- Closes the stern of a palm-sized toy submarine, dry inside at 1 m depth, and carries two propeller drives and a rudder.
- Datum: boat's nose; x aft, z up from the hull's axis.
- Middle hull: ends at x = 66, outside 34.6; gasket 1.5 thick when squeezed, between it and the tail's shoulder at x = 67.5; its mouth has a 32 mm bead 2.3 to 2.8 from that shoulder, to snap behind, a keelson 4.2 wide along its floor, and ribs that stop the lip at x = 62.85.
- Shafts, 1 mm, at y = ±9.2, z = 0: each with a bush 2.5 x 1.5, a seal 2.8 x 1.3 and a cap, seat 3.1, in the end at x = 108.5.
- Motor carrier: disc 29.4 across, aft face at x = 74.2.
- Two steel slugs 5.5 x 20.6 at y = ±5.3, z = -6.6.
- Rudder: upright 3 mm stock at x = 103.5, 40 degrees each way; a finger ahead of the stock, its top at z = -10, meets the stops; 20 N on its blade.
- Stern guard: 2.1 thick at z = 0, tongue 4.4 wide from x = 97.6.
- Deck screw 1.7 x 5 at x = 72.6, head seat z = 17.1, in a 5 mm boss of the deck that reaches down to z = 16.1.
- 100,000 a year.

Two shafts 18.4 mm apart have to leave a round hull, so the section flows from the full circle into two cones, each ending 5 mm across, just enough for the cap's seat. From x = 78 to the bushes the inside follows the outside for a wall of 1.2 to 1.35 mm. Ahead of that the wall thickens to 2.45 mm at the shoulder, as the core has to draw out through the lip's 29.8 mm bore. It is moulded in ABS, which can be cemented to carrier and guard.

In each cone one core pin forms cap seat, seal pocket and bush seat, so seal and bearing are concentric. The slugs slide in from ahead into two tubes that are closed aft by 1.3 mm.

The rudder's lug stands between these tubes. Its 3.2 mm bore is upright and never meets the dry space, so it needs no seal. Blocks at y = ±2.9 stop the rudder.

A lip with a bead snaps into the middle hull. Three ribs seat the carrier, and a slotted bridge between the cones takes the guard's tongue. An upper and a lower slide form the outside, except the tongue's slot, the hollows between tubes and cones, and the strips along the cones' sides, 3.2 mm high, where the ribs round the cones break off to let the guard in. These open aft, and an insert that draws aft forms them.

The model, in build123d:

```python
"""Tail."""

import functools
import math
from build123d import *

SIDES = (-1, 1)  # port, starboard
LENGTH = 120
DRAFT = 0.7  # degrees, on cores
SLOPE = math.tan(math.radians(DRAFT))
LEAD_IN = 0.3
GLUE_GAP = 0.05
ON_END = (Align.CENTER, Align.CENTER, Align.MIN)
HANGING = (Align.CENTER, Align.CENTER, Align.MAX)
HULL_R = 17.3
WALL = 1.3
BORE_R = HULL_R - WALL
NOSE_R, NOSE_ANGLE = 13.2, 53
BOW_END, TAIL_START = 20.5, 67.5
GASKET_GAP = 1.5
LIP_BORE_R, LIP_LENGTH, LIP_OVERRUN = 14.9, 4.5, 0.15  # the lip snaps home before it meets its stops
BEAD_H, BEAD_LEAD, BEAD_PLAY = 0.24, 15, 0.02  # the snap's beads lead in at 15 degrees and hold 300 N on flanks of 45
NECK_FROM, NECK_TO, NECK_ROOT_R = 2.1, 2.8, 0.3  # the neck behind the lip's bead, from the shoulder
LIP_R = BORE_R + BEAD_H
GROOVE_W, GROOVE_DEEP = 0.5, 0.22
SCREW = (1.7, 5, 3.2, 1.4)
PILOT_D = 1.35
TIP_ROOM = 0.5
DECK_SCREWS = ((16.3, 16.6), (72.6, 17.1))  # x, height of the head's seat
DECK_BOSS_D, DECK_BOSS_FLOOR, DECK_BOSS_PLAY, HULL_BOSS_W, HULL_BOSS_LEAD = 5, 1, 0.15, 3.6, 0.6
KEELSON_HALF = 2.1
RIB = 1
SHAFT_D = 1
SHAFT_PASS = SHAFT_D + 0.5
GLAND_D, GLAND_ROOM = 2.8, 1.6  # packed with silicone grease
BUSH_D = 2.5
BUSH_LENGTH = 1.5
BUSH_PRESS = 0.02
BUSH_STOP = 0.7
CAP_SEAT_D = 3.1
CAP_SPIGOT = 1.3
GLAND_DEEP = GLAND_ROOM + CAP_SPIGOT
STERN_MOTOR_X = 81
CARRIER_T = 1.2
CARRIER_R = 14.7
SLEEVE_LENGTH = 8
CARRIER_SEAT_X, CARRIER_RIBS = STERN_MOTOR_X - SLEEVE_LENGTH + CARRIER_T, (50, 130, 270)
SHAFT_Y, POD_START, POD_END = 9.2, 70, 108.5
POD_SECTIONS = ((0, 0, 17.15), (0.1, -0.15, 16.55), (0.3, -0.3, 15.85), (0.65, -0.5, 15.05), (1.15, -0.75, 14.1), (1.9, -1, 12.95), (3.1, -1.05, 11.4),
                (5, -0.75, 9.25), (6.9, -0.35, 7.1), (8.3, -0.1, 5.45), (9, 0, 4.3), (SHAFT_Y, 0, 3.35), (SHAFT_Y, 0, 2.5))  # y, z, radius, at even steps
POD_WALL, POD_AHEAD = 1.15, 0.7  # the inside lies so far in and ahead, for an even wall
BUSH_X = POD_END - GLAND_DEEP - BUSH_LENGTH
POD_STEP = (POD_END - POD_START) / (len(POD_SECTIONS) - 1)
TAIL_GROOVE, POD_GROOVE = (POD_START + 0.1, 0.8, 0.55), (87.6, 0.45, 0.35)  # x, width, depth
POD_RIB_X, POD_RIB_PITCH, POD_RIBS, POD_RIB_R, POD_RIB_H = 99.3, 2.25, 4, 0.7, 0.5  # round beads on each cone's end
POD_RIB_Z, POD_RIB_Y = 1.6, 9.7  # they leave a way for the guard, and underneath end beside the ballast tubes
TUBE_Y, TUBE_Z, TUBE_R, TUBE_START, TUBE_ROUND = 5.3, -6.6, 4.05, 84, 1.5
TRIM_D = 5.5
LUG_HALF, LUG_TOP, LUG_BOTTOM, LUG_END = 3.4, -3.7, -9.9, 106.5
STOP_Y, STOP_END, STOP_BOTTOM = 2.9, 102, -10.9
TONGUE_X, TONGUE_END, TONGUE_HALF = 97.6, 100.8, 2.2
GUARD_T = 1.05
RUDDER_X = 103.5
STOCK_D = 3
STOCK_PLAY = 0.2


def across(x, y=0, z=0):
    """A cross-section of the boat at x, looking forward: its sketch coordinates are y and z."""
    return Plane(origin=(x, y, z), x_dir=(0, 1, 0), z_dir=(1, 0, 0))


@functools.cache
def hull_form(inset=0.0):
    """The hull's body of revolution, from the nose to where the shaft pods begin."""
    a, r, full = math.radians(NOSE_ANGLE), NOSE_R - inset, HULL_R - inset
    cheek = (NOSE_R - r * math.cos(a), r * math.sin(a))
    with BuildPart() as form:
        with BuildSketch():
            with BuildLine():
                RadiusArc((inset, 0), cheek, r)
                TangentArc(cheek, (BOW_END, full), tangent=(math.sin(a), math.cos(a)))
                Polyline((BOW_END, full), (TAIL_START, full), (POD_START, full - 0.1), (POD_START, 0), (inset, 0))
            make_face()
        revolve(axis=Axis.X)
    return form.part


def lip(shoulder, way):
    """The lip that carries the gasket, centres bow or tail in the middle hull and snaps into it; its notch straddles the keelson and clocks it."""
    neck, crest = BORE_R - BEAD_PLAY, LIP_R - BEAD_PLAY
    tip = crest - (LIP_LENGTH - NECK_TO - BEAD_H) * math.tan(math.radians(BEAD_LEAD))
    section = ((0, 0), (0, LIP_R), (GASKET_GAP - LIP_OVERRUN, crest), (NECK_FROM, neck), (NECK_TO, neck), (NECK_TO + BEAD_H, crest), (LIP_LENGTH, tip), (LIP_LENGTH, 0))
    with BuildPart() as part:
        with BuildSketch() as profile:
            Polygon(*((shoulder + way * along, r) for along, r in section), align=None)
            fillet(profile.vertices().sort_by_distance((shoulder + way * NECK_TO, neck, 0))[0], NECK_ROOT_R)
        revolve(axis=Axis.X)
        with BuildSketch(across(shoulder + way * GASKET_GAP, 0, -LIP_R)):
            Rectangle(2 * KEELSON_HALF + 0.3, 5)
        extrude(amount=way * LIP_LENGTH, mode=Mode.SUBTRACT)
    return part.part


def deck_boss(screw, way):
    """The rib inside bow or tail that a deck screw goes into; it runs on to the wall, so that the core draws."""
    x, seat = screw
    bottom = seat - SCREW[1] - TIP_ROOM - 0.9
    with BuildPart() as boss:
        with BuildSketch(across(x - way * HULL_BOSS_W / 2, 0, bottom)):
            Rectangle(HULL_BOSS_W, HULL_R - bottom, align=(Align.CENTER, Align.MIN))
        extrude(amount=way * 22, taper=-DRAFT)
        chamfer(boss.faces().sort_by(Axis.X, reverse=way < 0)[0].edges().sort_by(Axis.Z)[0], HULL_BOSS_LEAD)
    return boss.part


def deck_screw_hole(screw, top=HULL_R + 1):
    """The pocket that locates the deck's boss, and the blind pilot hole under it."""
    x, seat = screw
    with BuildPart() as hole:
        with Locations((x, 0, seat - DECK_BOSS_FLOOR)):
            Cylinder(DECK_BOSS_D / 2 + DECK_BOSS_PLAY, top - seat + DECK_BOSS_FLOOR, align=ON_END)
            Cylinder(PILOT_D / 2, SCREW[1] + TIP_ROOM - DECK_BOSS_FLOOR, align=HANGING)
            Cone(PILOT_D / 2, PILOT_D / 2 + LEAD_IN, LEAD_IN, align=HANGING)
    return hole.part


def gland(*bores):
    """The hollow for a shaft seal, from its mouth at z = 0 down: cap seat, a cone, the seal's room, and the bores (diameter, length) through its floor.
    One core pin forms them all, so the seal is concentric with the bearing that the first bore holds."""
    seat, r, z = CAP_SEAT_D / 2, GLAND_D / 2, -GLAND_DEEP
    lean = CAP_SPIGOT * SLOPE / 2
    section = [(0, 0), (seat + 0.1, 0), (seat + lean, -0.2), (seat - lean, -CAP_SPIGOT), (r + lean, -CAP_SPIGOT - LEAD_IN), (r - lean, z)]
    for d, length in bores:
        r = d / 2
        section += [(r, z), (r, z - length)]
        z -= length
    with BuildPart() as hollow:
        with BuildSketch(Plane.XZ):
            Polygon(*section[:-1], (r, z + LEAD_IN), (r + LEAD_IN, z), (0, z), align=None)
        revolve(axis=Axis.Z)
    return hollow.part


def ring_groove(x, r, width=GROOVE_W, deep=GROOVE_DEEP):
    """A V groove round the x axis, in a surface of radius r."""
    corners = ((-0.2 * width, -deep), (0.2 * width, -deep), (0.8 * width, deep), (-0.8 * width, deep))
    with BuildPart() as groove:
        with BuildSketch():
            Polygon(*((x + u, r + v) for u, v in corners), align=None)
        revolve(axis=Axis.X)
    return groove.part


def pod_section(x):
    """y, z and radius of the starboard pod at x."""
    step = (x - POD_START) / POD_STEP
    k = min(int(step), len(POD_SECTIONS) - 2)
    return [a + (b - a) * (step - k) for a, b in zip(*POD_SECTIONS[k:k + 2])]


@functools.cache
def shaft_pods(inset=0.0, ahead=0.0, grooved=False):
    """The tail's round section, drawn out into two cones, one on each propeller shaft. Set in and ahead, it is their inside."""
    with BuildPart() as pods:
        for step, (y, z, r) in enumerate(POD_SECTIONS[:-1] if ahead else POD_SECTIONS):
            with BuildSketch(Plane(origin=(POD_START + step * POD_STEP - ahead, y, z), x_dir=(0, -1, 0), z_dir=(1, 0, 0))):
                Circle(r - inset)
        loft()
        if grooved:
            x, width, deep = POD_GROOVE
            y, z, r = pod_section(x)
            add(Pos(0, y, z) * ring_groove(x, r, width, deep), mode=Mode.SUBTRACT)
        split(bisect_by=Plane.XZ, keep=Keep.BOTTOM)
        mirror(about=Plane.XZ)
    return pods.part


def pod_ribs():
    with BuildPart() as ribs:
        for x in (POD_RIB_X + k * POD_RIB_PITCH for k in range(POD_RIBS)):
            y, z, r = pod_section(x)
            with Locations(across(x, y, z)):
                Torus(r + POD_RIB_H - POD_RIB_R, POD_RIB_R)
        Box(2 * LENGTH, 2 * HULL_R, 2 * POD_RIB_Z, mode=Mode.SUBTRACT)
        Box(2 * LENGTH, 2 * POD_RIB_Y, HULL_R, align=HANGING, mode=Mode.SUBTRACT)
        mirror(about=Plane.XZ)
    return ribs.part


def tail_room():
    rim, floor = TAIL_START - LIP_LENGTH, POD_END - WALL
    with BuildPart() as room:
        with BuildSketch(across(rim)):
            Circle(LIP_BORE_R)
        extrude(amount=floor - rim, taper=DRAFT)
        with BuildPart(mode=Mode.INTERSECT):
            add(shaft_pods(POD_WALL, POD_AHEAD))
            split(bisect_by=across(BUSH_X - BUSH_STOP), keep=Keep.BOTTOM)
            with Locations(across(rim)):
                Cylinder(HULL_R, POD_START - rim, align=ON_END)
        with BuildSketch(across(floor, 0, TUBE_Z)):
            with Locations(*((side * TUBE_Y, 0) for side in SIDES)):
                Circle(TRIM_D / 2 + GLUE_GAP)
        extrude(amount=TUBE_START - floor, taper=-DRAFT)
        with BuildSketch(across(RUDDER_X - 3, 0, TUBE_Z)):  # cores out the rudder's lug
            Rectangle(2 * TUBE_Y, 3.4)
        extrude(amount=TUBE_START - RUDDER_X + 3, taper=-DRAFT)
        add(deck_boss(DECK_SCREWS[1], 1), mode=Mode.SUBTRACT)
        with BuildSketch(across(CARRIER_SEAT_X)):  # ribs that the motor carrier seats on
            with Locations(*(Rot(0, 0, angle) * Pos(CARRIER_R, 0) for angle in CARRIER_RIBS)):
                Rectangle(3, RIB)
        extrude(amount=15, taper=-DRAFT, mode=Mode.SUBTRACT)
    return room.part


def rudder_bore(bottom=LUG_BOTTOM):
    with BuildPart() as bore:
        with BuildSketch(Plane(origin=(RUDDER_X, 0, 0), x_dir=(1, 0, 0), z_dir=(0, -1, 0))):
            r = (STOCK_D + STOCK_PLAY) / 2
            Polygon((0, LUG_TOP + 0.3), (r, LUG_TOP + 0.3), (r, LUG_BOTTOM + LEAD_IN), (r + 0.2, LUG_BOTTOM), (r + 0.2, bottom - 0.3), (0, bottom - 0.3), align=None)
        revolve(axis=Axis((RUDDER_X, 0, 0), (0, 0, 1)))
    return bore.part


def ballast_tubes():
    with BuildPart() as tubes:
        with BuildSketch(across(POD_END, 0, TUBE_Z)):
            with Locations(*((side * TUBE_Y, 0) for side in SIDES)):
                Circle(TUBE_R)
        extrude(amount=TUBE_START - POD_END, taper=-DRAFT)
        fillet(tubes.edges().group_by(Axis.X)[-1], TUBE_ROUND)
    return tubes.part


with BuildPart() as tail:
    add(hull_form())
    split(bisect_by=across(TAIL_START), keep=Keep.TOP)
    add(lip(TAIL_START, -1))
    add(shaft_pods(grooved=True))
    add(ring_groove(TAIL_GROOVE[0], HULL_R - 0.1, *TAIL_GROOVE[1:]), mode=Mode.SUBTRACT)
    add(pod_ribs())
    add(ballast_tubes())
    with BuildSketch(across(STOP_END, 0, STOP_BOTTOM)):  # the rudder's stops
        with Locations(*((side * (STOP_Y + RIB), RIB) for side in SIDES)):
            Rectangle(2 * RIB, 2 * RIB)
    extrude(amount=TUBE_START + 4 - STOP_END, taper=-DRAFT)
    with BuildSketch(across(LUG_END)):  # the rudder's lug, and a web from each tube to its pod
        with Locations((0, (LUG_TOP + LUG_BOTTOM) / 2)):
            Rectangle(2 * LUG_HALF, LUG_TOP - LUG_BOTTOM)
        for side in SIDES:
            with Locations((side * (SHAFT_Y + TUBE_Y) / 2, TUBE_Z / 2)):
                Rectangle(4, 2, rotation=side * math.degrees(math.atan2(-TUBE_Z, SHAFT_Y - TUBE_Y)))
    extrude(amount=TUBE_START + 4 - LUG_END, taper=-DRAFT)
    with BuildSketch(across(TONGUE_END, 0, GUARD_T + 1.1)):  # the bridge between the pods, slotted for the guard's tongue
        Rectangle(2 * TUBE_Y + 2, GUARD_T + 1.6 - LUG_TOP, align=(Align.CENTER, Align.MAX))
    extrude(amount=-9, taper=-1)
    with BuildSketch(across(TONGUE_X)):
        Rectangle(2 * (TONGUE_HALF + GLUE_GAP), 2 * (GUARD_T + GLUE_GAP))
    extrude(amount=TONGUE_END - TONGUE_X, taper=-DRAFT, mode=Mode.SUBTRACT)
    add(tail_room(), mode=Mode.SUBTRACT)
    with Locations(*(across(POD_END, side * SHAFT_Y) for side in SIDES)):
        add(gland((BUSH_D - BUSH_PRESS, BUSH_LENGTH), (SHAFT_PASS, BUSH_STOP)), mode=Mode.SUBTRACT)
    add(deck_screw_hole(DECK_SCREWS[1]), mode=Mode.SUBTRACT)
    add(rudder_bore(), mode=Mode.SUBTRACT)

result = tail.part
```
